In a robot's sweeping head a bristle roller throws litter to the rear. This part catches the throw and leads it up into a suction funnel. All places are from the roller's axis: u to the rear, w up, y across.

- Roller: 75 mm in diameter, 340 long, 900 rpm. Its axis runs 35 mm above the floor, and down to 31 as the bristles wear.
- Side plates: inner faces at y ±172; the part closes the whole width between them.
- Funnel: its rear face stands upright at u 85. Its roof runs from y ±171 at w 60 to y ±34 at w 175, and is flat between.
- A rubber flap is screwed to the part's rear underside by four M4 screws at y ±50 and ±150, u 49, w 0. Their axes point to the rear, 35 degrees below level.
- Grit, damp dirt and mild detergent.
- 300 a year, joined for good to stainless neighbours.

The flap's screws fix a face at 55 degrees to the floor, and the funnel fixes an upright one at u 85. One sheet with a single fold joins them, so litter meets no seam on its way up. I take stainless 304, 1.5 mm thick: it stands damp dirt and welds to its neighbours.

The sloping face's underside passes 40 mm from the roller's axis, so its upper side passes at 38.5, just 1 mm clear of the bristles. I end the sheet at that closest point. Further down it would only come nearer the floor, and the flap closes most of what is left.

The sheet is 344 mm wide, to meet both side plates. Above w 60 its edges are cut to the roof's slopes, so the blank also forms the funnel's rear gable. Four 4.5 mm holes take the flap. Laser and brake need no tool of their own for this.

The sheet's lower end lies where a hand reaches under the robot to clear the roller or change the flap. Left as the laser cuts it, it would meet that hand with two sharp edges, 344 mm long. I break both by 0.3 mm, which leaves 0.9 mm of the end flat between them.

CAD program (FreeCAD, mm):

```python
"""Sweep ramp. The roller throws what it sweeps up this ramp and into the funnel, over its whole width."""

import math
import FreeCAD as App
import Part
from FreeCAD import Vector

CLEAR = {3: 3.4, 4: 4.5, 5: 5.5, 6: 6.6, 8: 9}  # clearance holes, ISO 273 medium
EDGE_BREAK = 0.3  # on the cut edges that a hand meets under the robot
HEAD_Y = 172
HOOD = 45
HOOD_T = 1.5
CHUTE_U, CHUTE_W, CHUTE_Y, RAMP_R, RAMP_ANGLE = (31, 85), (60, 175), 34, 40, 55  # the funnel that the roller throws into
RAMP_FLAP = 28.5
FLAP_SCREWS_Y = (-150, -50, 50, 150)
RAMP_WAY, RAMP_OUT = [Vector(math.cos(math.radians(a)), 0, math.sin(math.radians(a))) for a in (RAMP_ANGLE, RAMP_ANGLE - 90)]


def chute_line():
    """The funnel's roof from the tail, as (y, w)."""
    (eaves, top), side = CHUTE_W, HEAD_Y - 1
    return [(-side, eaves), (-CHUTE_Y, top), (CHUTE_Y, top), (side, eaves)]


toe, back = RAMP_OUT * RAMP_R, CHUTE_U[1]
top = CHUTE_W[1]

# The section of the bent sheet, HOOD_T is the inside radius
turn = math.radians(90 - RAMP_ANGLE)
bend_z = toe.z + (back - toe.x) * math.tan(math.radians(RAMP_ANGLE))
centre = Vector(back - 2 * HOOD_T, 0, bend_z + 2 * HOOD_T * math.tan(turn / 2))
outer, inner = [
    [centre + Vector(math.cos(a), 0, math.sin(a)) * r for a in (-turn, -turn / 2, 0)]
    for r in (2 * HOOD_T, HOOD_T)
]
lower_end = [  # both long edges of the lower end are chamfered
    inner[0],
    toe - RAMP_OUT * HOOD_T + RAMP_WAY * EDGE_BREAK,
    toe - RAMP_OUT * (HOOD_T - EDGE_BREAK),
    toe - RAMP_OUT * EDGE_BREAK,
    toe + RAMP_WAY * EDGE_BREAK,
    outer[0],
]
upper_end = [outer[2], Vector(back, 0, top), Vector(back - HOOD_T, 0, top), inner[2]]
edges = [Part.LineSegment(a, b).toShape() for a, b in zip(lower_end, lower_end[1:])]
edges.append(Part.Arc(*outer).toShape())
edges += [Part.LineSegment(a, b).toShape() for a, b in zip(upper_end, upper_end[1:])]
edges.append(Part.Arc(*reversed(inner)).toShape())
section = Part.Face(Part.Wire(edges))
section.translate(Vector(0, -HEAD_Y, 0))
wall = section.extrude(Vector(0, 2 * HEAD_Y, 0))

# A folded wall across the head, cut to the funnel's gable
points = [(-HEAD_Y, -HOOD), (-HEAD_Y, CHUTE_W[0]), *chute_line(), (HEAD_Y, CHUTE_W[0]), (HEAD_Y, -HOOD)]
outline = Part.makePolygon([Vector(0, y, z) for y, z in points + points[:1]])
gable = Part.Face(outline).extrude(Vector(2 * CHUTE_U[1], 0, 0))
corners = [
    e for e in gable.Edges
    if abs(e.CenterOfMass.z - top) < 1e-3 and abs(abs(e.CenterOfMass.y) - CHUTE_Y) < 1e-3
]
gable = gable.makeFillet(HOOD_T, corners)
ramp = wall.common(gable)

# Screw holes of the flap under the ramp
flap = toe + RAMP_WAY * RAMP_FLAP
holes = [
    Part.makeCylinder(CLEAR[4] / 2, 10, flap + Vector(0, y, 0) - RAMP_OUT * 5, RAMP_OUT)
    for y in FLAP_SCREWS_Y
]
ramp = ramp.cut(holes)

result = ramp
Part.show(result)
```
